This plate closes the back of a motor, carries the shaft's rear bearing and gives the electronics a floor. Zero is its joint with the motor housing; plus is rearward. Angles run from the top, clockwise seen from the front.

- Housing: 96 mm bore, 3 mm deep, 110 mm outside. The shrunk-in stator swells this bore by 0.04 mm, which is the plate's play. A 1 mm O-ring lies in a step at its mouth, 98.6 mm across.
- Stator: 90 mm outside, ends at -1.5 mm.
- Rotor, at 3,000 rpm: 56 mm bore, 65.2 mm outside, ends at -1 mm. It turns round the bearing seat.
- Bearing: 40 × 50 × 6 mm, from -5.5 to +0.5 mm. Its outer ring must slide under a 60 N wave spring, 1 mm high as fitted.
- Winding: ends at +1.1 mm, between 68 and 84 mm diameter.
- Encoder hub, at 3,000 rpm: 44.5 mm across to +4.5 mm, then 64 mm.
- Cover: joint at +4 mm, 96 mm bore, with the same O-ring and step. Its six M3 screws pass through to the housing on a 104 mm circle, every 60° from 0°. Three M2 threads in the housing lie on the same circle at 30°, 150° and 270°; a 3 mm dowel passes through at 90°.
- Circuit board: underside at +8.5 mm, at least 70 mm across all round, three M2.5 screws at 40.5 mm radius, at -12°, 82° and 153°.
- Motor and brake leads come through at 210°; their largest connector is 7.6 × 9.6 mm. It screws down here with two M2.5, at 42.7 mm radius and 228.3°, and at 40.9 mm and 252.3°.
- Earth: one M3 screw, 38.7 mm radius, 300°. The plate is anodised black, but this screw's seat and thread and both joint faces stay bare, since they carry the earth to the housing and the cover.

Loose leads must not reach the hub. 800 a year.

Bearing and housing must share an axis, so I turn this from 6061 with the bearing seat and the 96 mm front pilot in one chucking. The seat is 50.02 mm, which lets the outer ring slide, and a 2.5 mm web behind it backs the spring. Its wall is 54.5 mm outside, which clears the rotor by 0.75 mm.

The winding wants room in front and the encoder hub wants it behind. I mill the front to +2.5 mm and recess the back to +4 mm, so only 1.5 mm remains between 54.5 and 67.5 mm diameter. The spring bends it little: 60 / (π × 54.5) × 6.5 = 2.3 N mm per mm, or 6 × 2.3 / 1.5² = 6 MPa.

Further out the deck is 4.5 mm thick, enough for the M2.5 threads. A 9.4 × 15 mm window passes the connector with edge trim fitted. A 1.5 mm wall round the recess keeps leads off the hub: it ends 0.5 mm under the board, and the thinnest lead is 0.8 mm. Three M2 screws in counterbores hold the plate when the cover is off.

The model, in CadQuery:

```python
"""Rear plate.

z = 0 is the front of the bearing seat, 5.5 mm ahead of the joint with the motor housing; +z is rearward, and 0 degrees is +x.
Names with _Y are stations along the whole machine, where that joint lies at 76.5.
"""

import math
import cadquery as cq

PILOT_PLAY = 0.06  # comes off the rear pilot, which takes the cover
SLIP = 0.02  # the play of the bearing's outer ring, which must slide
EDGE = 0.3
LEAD = 0.5
CLEAR = {2: 2.4, 2.5: 2.9, 3: 3.4, 4: 4.5}
RIM_D = 110
PLATE_Y = 76.5
COVER_Y = 80.5
TIE_R = 52
REAR_SCREWS = (TIE_R, 6, 0)
PLATE_SCREWS = (TIE_R, 3, 30)
SMALL_SEAT_D, SMALL_SEAT = 4.4, 2.2  # DIN 974-1 counterbore for M2, between the O-ring and the rim
REAR_DOWEL = (TIE_R, 1, 90)
DOWEL_FREE_D = 3.1
PILOT_D = 96
SPIGOT_L = 2.5
REAR_BEARING, REAR_BEARING_Y = (40, 50, 6), 71  # 6708; its outer ring floats against the wave spring
WAVE_SPRING_ROOM = 1
REAR_BEARING_END_Y = REAR_BEARING_Y + REAR_BEARING[2]
LEAD_ANGLE = 210
PLATE_NOSE_D, PLATE_SPIGOT_BORE_D, PLATE_BORE_D = 54.5, 93.4, 46
PLATE_WEB_Y, DECK_UNDER_Y, DECK_Y = REAR_BEARING_END_Y + WAVE_SPRING_ROOM, 79, 83.5
WINDOW_R = 41
WINDOW = (9.4, 15)
WINDOW_CORNER = 3
EARTH_SCREW = (38.7, 1, 300)
GUARD_BORE_D = 67.5
GUARD_D = 70.5
PLATE_GUARD_Y = 84.5
POST_R = 40.5
POST_ANGLES = (-12, 82, 153)
POWER_ANGLE = 246
POWER_R = 40.7
POWER_SCREWS = ((POWER_R, -13), (POWER_R, 4.5))  # out from the axis, along the plug


def chamfered(corners):
    """The (diameter, z) points of a half section whose corners are (diameter, station) or (diameter, station, chamfer)."""
    front, points = min(c[1] for c in corners), []
    for before, (d, y, *cut), after in zip(corners[-1:] + corners[:-1], corners, corners[1:] + corners[:1]):
        for toward in (before, after) if cut else (None,):
            part = cut[0] / math.hypot((toward[0] - d) / 2, toward[1] - y) if cut else 0
            step = ((toward[0] - d) * part, (toward[1] - y) * part) if cut else (0, 0)
            points.append((round(d + step[0], 4), round(y + step[1] - front, 4)))
    return points


def polar(r, angle):
    return r * math.cos(math.radians(angle)), r * math.sin(math.radians(angle))


def places(pattern):
    r, count, first = pattern
    return [polar(r, first + k * 360 / count) for k in range(count)]


def level(y):
    """A workplane that looks rearward at a station."""
    return cq.Workplane("XY", origin=(0, 0, y - REAR_BEARING_Y))


PLATE_SPIGOT_Y = PLATE_Y - SPIGOT_L
PLATE = [(REAR_BEARING[1] + SLIP, REAR_BEARING_Y, LEAD), (PLATE_NOSE_D, REAR_BEARING_Y, EDGE), (PLATE_NOSE_D, PLATE_SPIGOT_Y),
         (PILOT_D, PLATE_SPIGOT_Y, EDGE), (PILOT_D, PLATE_Y), (RIM_D, PLATE_Y, EDGE), (RIM_D, COVER_Y, EDGE),
         (PILOT_D - PILOT_PLAY, COVER_Y), (PILOT_D - PILOT_PLAY, DECK_Y, LEAD), (GUARD_D, DECK_Y), (GUARD_D, PLATE_GUARD_Y, EDGE),
         (GUARD_BORE_D, PLATE_GUARD_Y, EDGE), (GUARD_BORE_D, COVER_Y), (PLATE_BORE_D, COVER_Y, EDGE), (PLATE_BORE_D, PLATE_WEB_Y),
         (REAR_BEARING[1] + SLIP, PLATE_WEB_Y)]
POSTS = [polar(POST_R, a) for a in POST_ANGLES]
SOCKET_SCREWS = [polar(math.hypot(u, v), POWER_ANGLE + math.degrees(math.atan2(v, u))) for u, v in POWER_SCREWS]

# room for the end turns
end_turns = (
    level(PLATE_SPIGOT_Y)
    .circle(PLATE_SPIGOT_BORE_D / 2)
    .circle(PLATE_NOSE_D / 2)
    .extrude(DECK_UNDER_Y - PLATE_SPIGOT_Y)
)

# window for the motor's and the brake's leads
window = (
    cq.Workplane("XY")
    .rect(*WINDOW)
    .extrude(DECK_Y - REAR_BEARING_Y)
    .edges("|Z")
    .fillet(WINDOW_CORNER)
    .translate((WINDOW_R, 0, 0))
    .rotate((0, 0, 0), (0, 0, 1), LEAD_ANGLE)
)

plate = (
    cq.Workplane("XZ")
    .polyline([(d / 2, z) for d, z in chamfered(PLATE)])
    .close()
    .revolve(360, (0, 0), (0, 1))
    .cut(end_turns)
    .cut(window)
)

plate = (
    plate.copyWorkplane(level(PLATE_GUARD_Y))
    .pushPoints(places(REAR_SCREWS))
    .hole(CLEAR[3])
    .pushPoints(places(EARTH_SCREW))
    .hole(3)
    .pushPoints(POSTS + SOCKET_SCREWS)
    .hole(2.5)
)

# the dowel goes in from the front
dowel_mouth = cq.Plane(
    origin=(*polar(REAR_DOWEL[0], REAR_DOWEL[2]), PLATE_Y - REAR_BEARING_Y),
    xDir=(1, 0, 0),
    normal=(0, 0, -1),
)
plate = (
    plate.copyWorkplane(cq.Workplane(dowel_mouth))
    .pushPoints([(0, 0)])
    .cskHole(DOWEL_FREE_D, DOWEL_FREE_D + 2 * LEAD, 90)
)

plate = (
    plate.copyWorkplane(level(COVER_Y))
    .pushPoints(places(PLATE_SCREWS))
    .cboreHole(CLEAR[2], SMALL_SEAT_D, SMALL_SEAT)
)

result = plate
```
